This part holds a kiosk's electronics, about 1.5 kg, behind its display. Zero is the display's centre, seen from behind; positions are (x, height).

- Frame: two tubes, 25 mm wide, at x = ±155, with M4 threads at −330, −60 and 210.
- Computer: M4 at (±74, 120 and 180).
- Power supply: M3 at (−51, −136) and (101, −220).
- Line filter and terminals: M3 at x = 42 and −25, heights −256 and −304.
- Power board: M3, 90 x 60 about (−52, −45). Amplifier: M3, 83.8 x 61 about (60, −45).
- Earth points: M4 at (20, −325) and (−5, −325).

The display's four screws, with 10 mm heads, at (±100, ±100) are tightened from behind, through your part. A hand must reach a plug at (−108, 42), and the plug's lead runs through your part there. Leads pass over the top and bottom edges. The service opening is 340 mm wide. 40 a year.

One flat sheet across both tubes takes all the equipment: 1.5 mm aluminium 5052, laser cut, 334 x 580 mm. It covers the tubes and still passes the 340 mm opening.

Leads would chafe on a cut edge, so head and foot are bent forward into 14 mm flanges, and the leads run over the bends. The flanges also stiffen the sheet. They are 275 mm long, to fit between the tubes.

Nobody can reach the front face once the display is in. All threads are therefore pressed in from that side: 4.2 mm holes for M3, 5.4 mm for M4, and 4 mm for the earth studs. The six frame holes are 5.5 mm.

Four 18 mm holes at (±100, ±100) let a driver and the screw heads through. They fall between the units. A 60 mm hole at (−108, 42) gives access to the display's plug. Its cut edge would chafe the lead and could cut the hand, so it gets an open rubber grommet, 60 x 54 mm for 1.5 mm sheet, before the tray goes in. That leaves 54 mm for the fingers.

The part in CadQuery (millimetres):

```python
"""Equipment tray."""

import cadquery as cq

CLEAR = {3: 3.4, 4: 4.5, 6: 6.6, 8: 9}  # clearance holes by thread
CLINCH_HOLE = {3: 4.2, 4: 5.4, 6: 8.7}  # for self-clinching nuts and standoffs
VESA = 200  # VESA MIS-F 200 x 200, M6
TUBE = 25
UPRIGHT_X = 155
BETWEEN_UPRIGHTS = 2 * UPRIGHT_X - TUBE - 10
SHEET_T, TRAY_W, TRAY_FOOT, TRAY_HEAD, TRAY_FLANGE, TRAY_SCREW_HEIGHTS = 1.5, 334, -350, 230, 14, (-330, -60, 210)
LINE_FILTER_AT, TERMINALS_AT, EAR_PITCH, TRAY_STUDS = (42, -280), (-25, -280), 48, [(20, -325), (-5, -325)]
SUPPLY_AT = (25, -178)
SUPPLY_EARS = [(-76, 42), (76, -42)]
COMPUTER_AT = (0, 150)
COMPUTER_SCREWS = (148, 60)
BOARD_MARGIN = 5
POWER_BOARD_AT, POWER_BOARD = (-52, -45), (100, 70)
AMP_BOARD_AT = (60, -45)
AMP_SCREWS = (83.8, 61)
HAND_HOLE, HAND_HOLE_D = (-108, 42), 60  # over the supply socket of the display


def grid(size, about=(0, 0)):
    """The corners of a rectangle; a side of 0 leaves two."""
    return sorted({(about[0] + i * size[0] / 2, about[1] + j * size[1] / 2) for i in (-1, 1) for j in (-1, 1)})


def board_holes(size, about=(0, 0)):
    return grid([s - 2 * BOARD_MARGIN for s in size], about)


TRAY_HOLES = [(x, h) for h in TRAY_SCREW_HEIGHTS for x in (-UPRIGHT_X, UPRIGHT_X)]
EAR_HOLES = [p for at in (LINE_FILTER_AT, TERMINALS_AT) for p in grid((0, EAR_PITCH), at)] + [(SUPPLY_AT[0] + x, SUPPLY_AT[1] + y) for x, y in SUPPLY_EARS]
BOARD_HOLES = board_holes(POWER_BOARD, POWER_BOARD_AT) + grid(AMP_SCREWS, AMP_BOARD_AT)


def flange(t, r, width, height):
    """A flange that bends down from y = 0 of a sheet with its top at z = 0, on an inside radius r."""
    return (
        cq.Workplane("YZ")
        .moveTo(-t, 0)
        .lineTo(0, 0)
        .tangentArcPoint((r + t, -(r + t)), relative=False)
        .lineTo(r + t, -height)
        .lineTo(r, -height)
        .lineTo(r, -(r + t))
        .tangentArcPoint((0, -t), relative=False)
        .lineTo(-t, -t)
        .close()
        .extrude(width / 2, both=True)
    )


flat, middle = TRAY_HEAD - TRAY_FOOT - 4 * SHEET_T, (TRAY_HEAD + TRAY_FOOT) / 2
tray = (
    cq.Workplane("XY")
    .box(TRAY_W, flat, SHEET_T, centered=(True, True, False))
    .translate((0, middle, 0))
    .edges("|Z")
    .fillet(3)
    .faces(">Z")
    .workplane(origin=(0, 0, 0))
    .pushPoints(TRAY_HOLES)
    .hole(CLEAR[4] + 1)
    .pushPoints(grid((VESA, VESA)))
    .hole(18)
    .pushPoints(EAR_HOLES + BOARD_HOLES)
    .hole(CLINCH_HOLE[3])
    .pushPoints(grid(COMPUTER_SCREWS, COMPUTER_AT))
    .hole(CLINCH_HOLE[4])
    .pushPoints(TRAY_STUDS)
    .hole(4)
    .pushPoints([HAND_HOLE])
    .hole(HAND_HOLE_D)
)
end = flange(SHEET_T, SHEET_T, BETWEEN_UPRIGHTS, TRAY_FLANGE).translate((0, flat / 2, SHEET_T))
for turn in (0, 180):
    tray = tray.union(end.rotate((0, 0, 0), (0, 0, 1), turn).translate((0, middle, 0)))

result = tray
```
